Until a cable is fitted, an optical module's port needs a cover that keeps dust off the fibre ends and comes out by hand. Sizes in mm from the port's axis, x back from the mouth.

The mouth is 13 wide and 8.8 high, and its sides slope in to leave 10.8 of width at top and bottom. From x=3.8 it narrows to a bore 9.7 wide and 5.1 high, whose corners are cut off by about 0.6x0.75. Two latch hooks, 3 high, start at x=1.6. They stand 8.5 apart and catch at x=3.2, and can spring outwards. Two steel guide pins reach forward to x=9.3 and must not be touched.

In front of the mouth, a pull handle's arms leave 14.8 of width. The cover must hold through shipping and handling, go in and out many times, and shed no particles. We ship 200,000 modules a year, each with one.

Rubber grips a cast bore without close tolerances and gives way to the hooks, so I mould the plug in black EPDM.

The nose is 9.2 x 5 mm and ends at 8.8 mm, 0.5 mm short of the pins. Ribs on its four corners press about 0.2 mm into the cut corners of the bore. Square-ended ribs would meet the bore's edge about 0.2 mm oversize each time the plug goes in, and it could shave crumbs off them, so their last 1 mm tapers by 0.4 mm, down to the nose's own rounded corners. On each side the hooks drop in front of a bead 9.6 mm across, which holds the plug until it is pulled.

A thin collar fills the mouth with 0.3 mm of clearance and stops at 1.0 mm, before the hooks begin. A flange of 13.6 x 9.8 mm covers the mouth from outside, 0.4 mm in front of it. Nose and collar are hollow, so they flex and the wall stays even.

The grip reaches 12.4 mm out and is 9.6 mm wide, which leaves room beside the handle's arms. It has scoops above and below, with dimples for the fingers.

The model, in CadQuery:

```python
"""Dust plug. Its origin is on the port's axis."""

import cadquery as cq

SEAM = 2.4
DRAFT = 2
PLAY = 0.1
PORT_Z, MOUTH_WIDTH, MOUTH_HEIGHT, MOUTH_FLAT = 4.4, 13, 8.8, 10.8
CATCH_X = 3.2
HOOK_TIP = 1.6
CLAW_WIDTH = 3
PLUG_X, PLUG_FLANGE, PLUG_T, PLUG_NOSE, PLUG_NOSE_END = -0.4, (13.6, 9.8), 2.1, (9.2, 5), 8.8
PLUG_NECK, PLUG_BEAD, PLUG_RIBS, PLUG_COLLAR = 8.8, 9.6, (8.65, 4.05), 0.8
RIB_LEAD, RIB_TAPER = 1, 22  # takes 0.4 off the ribs' radius, to just inside the nose's corners
GRIP_END, GRIP_WIDTH, GRIP_T, GRIP_BAR, GRIP_EDGE, DIMPLE_PITCH = -12.4, 9.6, 2, (1.8, 5.2), 0.5, 1.05


def rounded(width, height, radius):
    return cq.Sketch().rect(width, height).vertices().fillet(radius)


def across(x):
    return cq.Workplane("YZ", origin=(x, 0, 0))


def mouth(length, inset=0):
    """A prism of the port's mouth, smaller by the inset all round, that starts at the flange's inner face."""
    side, flat, top, seam = MOUTH_WIDTH / 2 - inset, MOUTH_FLAT / 2 - inset, MOUTH_HEIGHT / 2 - inset, SEAM - PORT_Z
    return (
        across(PLUG_X)
        .moveTo(0, -top)
        .lineTo(flat, -top)
        .lineTo(side, seam)
        .lineTo(side - PLAY, 0.6)
        .tangentArcPoint((flat, top), relative=False)
        .lineTo(0, top)
        .close()
        .extrude(length)
        .mirror("XZ", union=True)
    )


bar, back = GRIP_END + GRIP_BAR[0], PLUG_X - PLUG_T

plug = (
    cq.Workplane("XY", origin=((GRIP_END + PLUG_X) / 2, 0, 0))
    .placeSketch(rounded(PLUG_X - GRIP_END, GRIP_WIDTH, 0.8))
    .extrude(GRIP_BAR[1] / 2, both=True, taper=DRAFT)
    .faces("|Z")
    .edges()
    .fillet(GRIP_EDGE)
)

# finger scoops above and below
scoop = (
    cq.Workplane("XZ")
    .moveTo(back, GRIP_T / 2)
    .lineTo(bar + 1.6, GRIP_T / 2)
    .tangentArcPoint((bar, GRIP_T / 2 + 1.6), relative=False)
    .lineTo(bar, GRIP_BAR[1])
    .lineTo(back, GRIP_BAR[1])
    .close()
    .extrude(GRIP_WIDTH, both=True)
)
dimples = (
    cq.Workplane("XY", origin=((bar + back) / 2 + 0.3, 0, GRIP_T / 2 + 0.15))
    .rarray(DIMPLE_PITCH, DIMPLE_PITCH, 4, 7)
    .sphere(0.28, direct=(0, 1, 0))
)
for tool in (scoop, dimples):
    plug = plug.cut(tool).cut(tool.mirror("XY"))

flange = (
    across(back)
    .placeSketch(rounded(*PLUG_FLANGE, 1.3))
    .extrude(PLUG_T)
    .faces("<X")
    .edges()
    .fillet(GRIP_EDGE)
)
plug = plug.union(flange)

# the hollow collar stands in the mouth, short of the hooks
collar_length = HOOK_TIP - 0.6 - PLUG_X
collar = mouth(collar_length, 0.3).cut(mouth(collar_length, 0.3 + PLUG_COLLAR))
plug = plug.union(collar)

# the nose; its corner ribs are squeezed in the bore, and their tapered tips lead them past its edge
nose = across(PLUG_X).placeSketch(rounded(*PLUG_NOSE, 1)).extrude(PLUG_NOSE_END - PLUG_X)
ribs = across(PLUG_X).rarray(*PLUG_RIBS, 2, 2).circle(0.5).extrude(PLUG_NOSE_END - RIB_LEAD - PLUG_X)
tips = across(PLUG_NOSE_END - RIB_LEAD).rarray(*PLUG_RIBS, 2, 2).circle(0.5).extrude(RIB_LEAD, taper=RIB_TAPER)
plug = plug.union(nose.union(ribs).union(tips))

neck = (
    cq.Workplane("XY")
    .box(CATCH_X + 0.2 - PLUG_X, (PLUG_BEAD - PLUG_NECK) / 2, CLAW_WIDTH, centered=(False, False, True))
    .translate((PLUG_X, PLUG_NECK / 2, 0))
)
plug = plug.cut(neck).cut(neck.mirror("XZ"))

# the latch's hooks fall in before this bead
bead = (
    cq.Workplane("XY")
    .polyline([
        (CATCH_X, PLUG_NECK / 2),
        (CATCH_X + 3, PLUG_NECK / 2),
        (CATCH_X + 1.2, PLUG_BEAD / 2),
        (CATCH_X + 0.2, PLUG_BEAD / 2),
    ])
    .close()
    .extrude(CLAW_WIDTH / 2, both=True)
)
plug = plug.union(bead).union(bead.mirror("XZ"))

hollow = (
    across(PLUG_NOSE_END)
    .placeSketch(rounded(PLUG_NOSE[0] - 1.8, PLUG_NOSE[1] - 1.8, 0.8))
    .extrude(-PLUG_NOSE_END + 1, taper=1)
)
result = plug.cut(hollow)
```
